This is the main housing of a 2.5-inch solid-state drive. It carries 18 W from the electronics into air flowing lengthwise, and takes the mounting screws.

In mm from the plug end (y), centre (x) and underside (z):

- Outline 69.85 x 100, top at 14.5 to 15. A 1.5 cover closes the underside.
- Board top at z 5.2. On it, a controller 21 x 21 x 1.7 at (-4.8, 24) and four chips 12 x 18 x 1.3 at y 61, x ±6.75 and ±25.25, all under 0.95 of squeezed pad.
- M2 screws at (-29.3, 2.8), (30.7, 2.8), (±26.6, 95), (±16, 61).
- M3 holes at y 14 and 90.6: in the sides at z 3, underneath at x ±30.86. Flat steel arms clamp on the sides there.
- Plug from x -26.1 to 27.4, up to z 5.9.
- Board 65.6 wide, from y 0.4 beside the plug to y 98, with a notch 6.6 wide at each M3 position, in to x ±27.56, for the mounting bosses. A tab on it, 9.2 wide and out to y 99.7, bears a service socket 8 x 3.2 x 2 on its underside at (17.2, 98.3), which faces out through the end wall.

The plug's force is 59 N. We need 200,000 a year.

Heat and volume decide the material: die-cast aluminium A380, with walls of 1.5 mm and a 2 mm deck. Fifteen fins run along the airflow, 4.5 mm high and 1.3 mm thick at the tip, and add nearly 13,000 mm². They stop short of the screws, whose heads lie below the fins' tips.

Under the deck, low pedestals reach down to the pads: 0.35 mm for the controller, 0.75 mm for the other chips. Posts at the corners seat on the board at z 5.2.

The mounting bosses run down to z 0, because the bottom holes start at the underside. The sides have 1.5° of draft, which would tilt the steel arms, so a land 5.4 mm wide is milled square round each side hole. Side and bottom holes cross, which leaves less than 2.6 mm of whole side thread; the standard's positions force this.

Seven vents in the end wall are open to the parting, so they need no slides.

The model, in FreeCAD:

```python
"""Case."""

import math

import FreeCAD as App
import Part
from FreeCAD import Vector

SIDES = (-1, 1)
DRIVE_W, DRIVE_L, DRIVE_H = 69.85, 100, 15  # SFF-8201 outline
CASE_H = DRIVE_H - 0.3  # the fins' tips: SFF-8201's height is +0/-0.5, with the painted cover
MOUNT_X, MOUNT_Y, MOUNT_Z = 61.72 / 2, (14, 90.6), 3  # SFF-8201 bottom and side holes, M3
MOUNT_W, MOUNT_MOUTH = 5.4, 3.6
MOUNT_THREAD, MOUNT_DRILL, POINT, LAND_H = 4.5, 5.3, 0.45, 6
COVER_T = 1.5
CASE_SCREWS = [(-29.3, 2.8), (30.7, 2.8), (-26.6, 95), (26.6, 95)]
RECESS_X, RECESS_Y = (-26.8, 28.2), 6.4
WALL, DECK_Z, DECK_T, DRAFT_OUT, DRAFT_IN = 1.5, 8.2, 2, 1.5, 3
FINS, FIN_PITCH, FIN_T = 15, 4, 1.3
WELL_D, WELL_Z, SEAT_L = 4.6, 6.4, 9  # screw wells and board seats
CASE_VENTS = [-19 + 4.5 * i for i in range(7)]
BOARD_Y = (6.1, 98)
BOARD_Z = 3.6
BOARD_T = 1.6
BOARD_TOP, DECK_TOP = BOARD_Z + BOARD_T, DECK_Z + DECK_T
CONTROLLER_AT, CONTROLLER = (-4.8, 24), (21, 21, 1.7)
FLASH_Y = 61
FLASH = (12, 18, 1.3)
TIES = [(s * 4 * FIN_PITCH, FLASH_Y) for s in SIDES]  # a screw between each pair of flash chips takes the pads' push
PAD_GAP = 0.95
CONTROLLER_PAD = (20, 20)
FLASH_PAD = (61, 17)
SOCKET_AT, SOCKET = (17.2, 98.3), (8, 3.2, 2)
PLUG_X = -4.8
PLUG_Z = (0.3, 5.9)
POST_OUT = 21.25
AUX_END = 27.4


def spread(height, draft):
    """How far a drafted wall leans over a height."""
    return abs(height) * math.tan(math.radians(draft))


def span(z, x0, x1, y0, y1, grow=0):
    """A rectangle between limits, at height z."""
    x0, x1, y0, y1 = x0 - grow, x1 + grow, y0 - grow, y1 + grow
    corners = [(x0, y0), (x1, y0), (x1, y1), (x0, y1), (x0, y0)]
    return Part.makePolygon([Vector(x, y, z) for x, y in corners])


def opening(z0, z1, x0, x1, y0, y1):
    """A rectangular opening between limits at z0, widening with the draft to z1."""
    mouth = span(z1, x0, x1, y0, y1, spread(z1 - z0, DRAFT_IN))
    return Part.makeLoft([span(z0, x0, x1, y0, y1), mouth], True, True)


def outline(arcs, z, inset=0):
    """Arcs (x, y, radius, from angle, to angle) joined by tangent lines, at height z."""
    runs = []
    for x, y, r, a0, a1 in arcs:
        r = r - inset if a1 > a0 else r + inset
        angles = [math.radians(a) for a in (a0, (a0 + a1) / 2, a1)]
        runs.append([Vector(x + r * math.cos(a), y + r * math.sin(a), z) for a in angles])
    edges = []
    for run, following in zip(runs, runs[1:] + runs[:1]):
        edges.append(Part.Arc(*run).toShape())
        edges.append(Part.LineSegment(run[2], following[0]).toShape())
    return Part.Wire(edges)


def drafted(arcs, z0, z1, draft):
    """A solid on an outline at z0, narrowing with the draft to z1."""
    return Part.makeLoft([outline(arcs, z0), outline(arcs, z1, spread(z1 - z0, draft))], True, True)


def rounded(x0, x1, y0, y1, front, back):
    """The corner arcs of a rectangle, with the radii of its front and back corners."""
    return [
        (x1 - front, y0 + front, front, -90, 0),
        (x1 - back, y1 - back, back, 0, 90),
        (x0 + back, y1 - back, back, 90, 180),
        (x0 + front, y0 + front, front, 180, 270),
    ]


def edges_at(shape, z):
    """The level edges at height z."""
    return [e for e in shape.Edges if abs(e.CenterOfMass.z - z) < 1e-4]


def case_shell(top):
    plan = rounded(-DRIVE_W / 2, DRIVE_W / 2, 0, DRIVE_L, 0.6, 2.5)
    return drafted(plan, COVER_T, top, DRAFT_OUT)


def case_wells():
    wells = []
    h = CASE_H - WELL_Z + 1
    for x, y in CASE_SCREWS[2:]:
        r = WELL_D / 2
        wells.append(Part.makeCone(r, r + spread(h, DRAFT_IN), h, Vector(x, y, WELL_Z)))
    for x, y in CASE_SCREWS[:2]:
        r = (WELL_D - 0.2) / 2
        slot = [(x, y - 4, r, 180, 360), (x, y, r, 0, 180)]
        wells.append(drafted(slot, WELL_Z, WELL_Z + h, -DRAFT_IN))
    return [well.makeFillet(0.2, edges_at(well, WELL_Z)) for well in wells]


def case_room():
    """The room under the deck, round the four mounting bosses."""
    inner = DRIVE_W / 2 - WALL
    lean = spread(COVER_T, DRAFT_IN)
    x, r = inner - 1.3, 1.3 + lean
    reach = MOUNT_W / 2 + lean + 1.3
    right = [(x, WALL + 1.3, r, -90, 0)]
    for y in MOUNT_Y:
        right += [
            (x, y - reach, r, 0, 90),
            (MOUNT_X, y, MOUNT_W / 2, 270, 90),
            (x, y + reach, r, -90, 0),
        ]
    right.append((x, DRIVE_L - WALL - 1.3, r, 0, 90))
    left = [(-x, y, r, 180 - a1, 180 - a0) for x, y, r, a0, a1 in reversed(right)]
    room = drafted(right + left, 0, DECK_Z, DRAFT_IN)
    return room.makeFillet(0.8, edges_at(room, DECK_Z))


def case_channels():
    """Air channels between the fins."""
    root = DECK_TOP
    lean = spread(CASE_H - root, DRAFT_IN)
    bottom = DRIVE_W / 2 - WALL - 0.3 - lean
    fins = [(i - (FINS - 1) / 2) * FIN_PITCH for i in range(FINS)]
    half = FIN_T / 2 + lean
    starts = [-bottom] + [x + half for x in fins]
    ends = [x - half for x in fins] + [bottom]
    channels = []
    for x0, x1 in zip(starts, ends):
        section = [(x0, root), (x1, root), (x1 + lean, CASE_H), (x0 - lean, CASE_H), (x0, root)]
        wire = Part.makePolygon([Vector(x, 0, z) for x, z in section])
        channel = Part.Face(wire).extrude(Vector(0, DRIVE_L, 0))
        corners = [e for e in edges_at(channel, root) if e.Length > 2 * FIN_PITCH]
        channels.append(channel.makeFillet(0.8, corners))
    return channels


def case_casting():
    side, inner, root = DRIVE_W / 2, DRIVE_W / 2 - WALL, DECK_TOP

    # the floor leaves the round ends of the mounting bosses
    neck = MOUNT_X + 0.6
    floor = Part.makeBox(
        2 * neck,
        MOUNT_Y[1] - MOUNT_Y[0] + 2 * MOUNT_W,
        COVER_T,
        Vector(-neck, MOUNT_Y[0] - MOUNT_W, 0),
    )
    case = case_shell(CASE_H).fuse(floor).cut(case_room())

    # the four mounting bosses, running out through the sides
    flank = [(neck, 0), (side - 0.3, 0), (side, 0.3), (side, COVER_T), (neck, COVER_T), (neck, 0)]
    for s in SIDES:
        wire = Part.makePolygon([Vector(s * x, 0, z) for x, z in flank])
        run = Part.Face(wire).extrude(Vector(0, DRIVE_L, 0))
        for y in MOUNT_Y:
            bar = opening(0, COVER_T, -side - 1, side + 1, y - MOUNT_W / 2, y + MOUNT_W / 2)
            case = case.fuse(run.common(bar))

    # lands round the side holes, milled square for the frame's arms
    for s in SIDES:
        for y in MOUNT_Y:
            corner = Vector(s * (side - 0.5) - 0.5, y - MOUNT_W / 2, COVER_T)
            case = case.fuse(Part.makeBox(1, MOUNT_W, LAND_H, corner))

    # screw posts, which clamp the board on the cover's seats
    post_h = DECK_Z - BOARD_TOP
    for x0, x1 in ((-inner - 0.6, RECESS_X[0] + 1.5), (RECESS_X[1] - 1.5, inner + 0.6)):
        limits = (x0, x1, 0.6, BOARD_Y[0])
        foot = span(BOARD_TOP, *limits, -spread(post_h, DRAFT_IN))
        case = case.fuse(Part.makeLoft([span(DECK_Z, *limits), foot], True, True))
    for x, y in CASE_SCREWS[2:]:
        r = WELL_D / 2 + WALL + 0.5
        post = Part.makeCone(r - spread(post_h, 3 * DRAFT_IN), r, post_h, Vector(x, y, BOARD_TOP))
        # the seam goes into the back wall
        case = case.fuse(post.rotated(Vector(x, y, 0), Vector(0, 0, 1), 90))

    # pedestals over the chips
    for (x, y), pad, chip in ((CONTROLLER_AT, CONTROLLER_PAD, CONTROLLER), ((0, FLASH_Y), FLASH_PAD, FLASH)):
        w, h = pad[0] + 2, pad[1] + 2
        plan = rounded(x - w / 2, x + w / 2, y - h / 2, y + h / 2, 2, 2)
        case = case.fuse(drafted(plan, DECK_Z, BOARD_TOP + chip[2] + PAD_GAP, 30))

    # plug recess
    case = case.cut(opening(PLUG_Z[1] + 0.2, 0.2, PLUG_X - POST_OUT - 0.15, AUX_END + 0.15, -1, RECESS_Y))
    case = case.cut(opening(DECK_Z, 0, RECESS_X[0] + 1.4, RECESS_X[1] - 1.4, -1, RECESS_Y))
    for x in CASE_VENTS:
        case = case.cut(opening(DECK_Z, 0, x - 1.2, x + 1.2, DRIVE_L - 2.8, DRIVE_L + 0.8))

    # room for the corners of cover and board, and for the service socket on its tab
    case = case.cut(opening(BOARD_TOP, 0, -inner + 0.3, inner - 0.3, -1, WALL + 1))
    (x, y), w, h = SOCKET_AT, SOCKET[0] + 2, SOCKET[1] + 1
    case = case.cut(opening(BOARD_TOP, 0, x - w / 2, x + w / 2, y - h / 2, y + h / 2))

    for channel in case_channels():
        case = case.cut(channel)

    # the fins stop short of the screws
    for s in SIDES:
        x = s * 6.5 * FIN_PITCH
        for ends in ((-1, SEAT_L - 2), (DRIVE_L - SEAT_L, DRIVE_L + 1)):
            case = case.cut(opening(root, CASE_H, x - FIN_PITCH, x + FIN_PITCH, *ends))
    for x, y in TIES:
        w, h = FIN_PITCH, WELL_D + 1
        case = case.cut(opening(root, CASE_H, x - w / 2, x + w / 2, y - h / 2, y + h / 2))
    for well in case_wells():
        case = case.cut(well)
    return case


# M3, drawn from its mouth along +Z
profile = [
    (0, 0),
    (MOUNT_MOUTH / 2, 0),
    (1.5, MOUNT_MOUTH / 2 - 1.5),
    (1.5, MOUNT_THREAD),
    (1.25, MOUNT_THREAD),
    (1.25, MOUNT_DRILL),
    (0, MOUNT_DRILL + POINT),
    (0, 0),
]
tapped = Part.Face(Part.makePolygon([Vector(x, 0, z) for x, z in profile])).revolve(
    Vector(0, 0, 0), Vector(0, 0, 1), 360
)

case = case_casting()
for s in SIDES:
    for y in MOUNT_Y:
        case = case.cut(tapped.translated(Vector(s * MOUNT_X, y, 0)))
for s in SIDES:
    side_hole = tapped.rotated(Vector(0, 0, 0), Vector(0, 1, 0), -90 * s)
    for y in MOUNT_Y:
        case = case.cut(side_hole.translated(Vector(s * DRIVE_W / 2, y, MOUNT_Z)))
for x, y in CASE_SCREWS + TIES:
    case = case.cut(Part.makeCylinder(1.25, DECK_TOP, Vector(x, y, 0)))

result = case.removeSplitter()
Part.show(result)
```
